Behind a servo motor's resolver, a nut spins with the shaft at up to 6,000 rpm, and loose leads must never touch it. This guard keeps them apart.

All distances run rearward from the face of the resolver's hub, about the shaft's axis:

- The hub is 46 mm wide. Round it the housing lies open, 12.4 mm deep.

- The shaft's tail ends at 6.2 mm; its nut is 13 mm across flats.
- Three clamp washers of 9 mm lie on a 46 mm circle, under screw heads that reach 3.4 mm.
- Three screened leads, 1.6 mm thick and 2 mm apart, leave at the top. Their centres lie 5.2 mm from the hub face.
- Two M3 threads are ready at ±35 mm on the horizontal, in 7 mm bosses that end level with the hub face.
- The motor's cover begins at 12.1 mm.
- The guard comes off whenever the resolver is set or changed. The place is closed, warm and dry.
- 5,000 a year.

A cup is the simplest guard: it covers the nut from behind and all round. But it rests on its two ears alone, and between the hub and its rim a gap of up to 5.5 mm stays open. Through that gap, or through the notch at the top, a slack lead could still reach the nut. So before the guard goes on, the slack of all leads here must be drawn up into the motor's terminal box and tied there. The cup is injection moulded in PA6-GF30, which insulates and stays stiff when warm.

The cup is 60 mm wide at its rim. Inside its 1.5 mm wall that leaves a radius of 28.5 mm, 1 mm more than the clamp washers reach. It is 10.6 mm high, so the shaft's tail has 2.9 mm of room inside and the cover 1.5 mm outside. The sides lean by 3° to leave the mould, and the crown's edge is rounded.

At the top a notch, 10 mm wide at the rim and 7.1 mm high, lets the three leads out. It is open at the rim, so the cup goes on over leads that are already connected.

Two ears, 9 mm wide, take the M3 screws through 3.4 mm holes.

The part in CadQuery (millimetres):

```python
"""Resolver shield."""

import math
import cadquery as cq

RESOLVER_SCREW = 3
SHIELD_D, SHIELD_H, SHIELD_WALL, SHIELD_DRAFT = 60, 10.6, 1.5, 3
SHIELD_SPAN, SHIELD_EAR, SHIELD_NOTCH = 70, 9, 10
CLEARANCE = {2.5: 2.9, 3: 3.4, 4: 4.5, 5: 5.5}
SHIELD_SPOTS = [(i * SHIELD_SPAN / 2, 0) for i in (-1, 1)]


def tan(degrees):
    return math.tan(math.radians(degrees))


def drafted_disc(bottom_r, top_r, height, fillet):
    """A disc on Z with a drafted side and a rounded top edge."""
    return (
        cq.Workplane("XZ")
        .polyline([(0, 0), (bottom_r, 0), (top_r, height), (0, height)])
        .close()
        .revolve(360, (0, 0, 0), (0, 1, 0))
        .edges(">Z")
        .fillet(fillet)
    )


def shield_notch():
    """The way out for the resolver's leads."""
    return (
        cq.Workplane("XY", origin=(0, SHIELD_D / 2 - SHIELD_WALL, 0))
        .rect(SHIELD_NOTCH, SHIELD_NOTCH)
        .extrude(SHIELD_H - SHIELD_WALL - 2, taper=10)
    )


r, lean = SHIELD_D / 2, SHIELD_H * tan(SHIELD_DRAFT)
screw_holes = (
    cq.Workplane("XY")
    .pushPoints(SHIELD_SPOTS)
    .circle(CLEARANCE[RESOLVER_SCREW] / 2)
    .extrude(SHIELD_WALL)
)
shield = (
    cq.Workplane("XY")
    .slot2D(SHIELD_SPAN + SHIELD_EAR, SHIELD_EAR)
    .extrude(SHIELD_WALL)
    .union(drafted_disc(r, r - lean, SHIELD_H, SHIELD_WALL + 1))
    .cut(drafted_disc(r - SHIELD_WALL, r - SHIELD_WALL - lean, SHIELD_H - SHIELD_WALL, 1))
    .cut(shield_notch())
    .cut(screw_holes)
)

result = shield
```
